- Closes the ring-shaped gap between a robot's hollow forearm spindle and the tube inside it, where four motor leads pass.
- Datum: the spindle's axis; z = 0 is the rear of the space for the seal.
- Spindle: 80 mm bore, with a web at z = 8 that stops the seal. The web's own bore is 61.4 mm; from it four notches, 8 mm wide, one for each lead, reach out to a radius of 39.7 mm.
- Inner tube: 61 mm outside. It is pushed in last, from the rear.
- Leads: four, 6 mm thick, on a radius of 35.7 mm, 20° apart. They already have their plugs on, which are bigger than the gap.
- All of these turn together; nothing slides in use.
- Grease and oil mist on one side; IP54 wanted.
- One for each robot, 500 a year.

One soft ring can seal the bore, the tube and all four leads, if the tube's entry squeezes it. Free, its section is 11 mm wide, from a 59 mm bore to 81 mm outside. Between tube and spindle there are only 9.5 mm, so it is pressed by about 14%. That also closes the 6 mm holes on their leads.

The plugs can't pass these holes, so a knife cut from the rim to each hole lets the lead in sideways; the squeeze shuts the cut again.

At the rear the bore opens to 62 mm over 2.5 mm, to lead the 61 mm tube in. The front of the outside tapers as well, for the push into the spindle. But that push takes the outside from 81 to 80 mm, and the mouth shrinks with it by about 1.1 mm, to 60.9 mm. The tube's end is drawn square, so it would catch the edge and could tear it. Before the tube is made, the tube's designer is asked for a chamfer on the outside of its front end, 1 mm deep and 2 mm long, without burrs: it then enters at 59 mm, with almost 1 mm to spare all round.

NBR stands grease and oil. The shape has no undercut, so a simple compression mould with a core for bore and holes makes it.

The model, in CadQuery:

```python
"""Cable seal. It lies on the spindle's web, and the liner squeezes it against the bore and round the four wrist leads."""

import math
import cadquery as cq


def polar(r, angle):
    return r * math.cos(math.radians(angle)), r * math.sin(math.radians(angle))


CABLE_WAY_R, CABLE_ANGLES = 35.7, (195, 175, 155, 135)  # the leads' holes, in line with the notches in the spindle's web
CABLE_WAYS = tuple(polar(CABLE_WAY_R, angle) for angle in CABLE_ANGLES)
CABLE_SEAL, CABLE_SEAL_LEAD, WRIST_LEAD_D = (59, 81, 8), (1.5, 2.5), 6  # bore, outside and width; rise and length of the liner's lead-in

(bore, outside, wide), (rise, run) = CABLE_SEAL, CABLE_SEAL_LEAD
seal = (
    cq.Workplane("XZ")
    .polyline([(bore / 2 + rise, 0), (outside / 2, 0), (outside / 2, wide - run), (outside / 2 - rise / 2, wide), (bore / 2, wide), (bore / 2, run)])
    .close()
    .revolve(360, (0, 0, 0), (0, 1, 0))
    .faces(">Z")
    .workplane(origin=(0, 0, wide))
    .pushPoints(CABLE_WAYS)
    .hole(WRIST_LEAD_D)  # a knife slits it from the rim to each hole, to lay the lead in; the slits are left out
)

result = seal
```
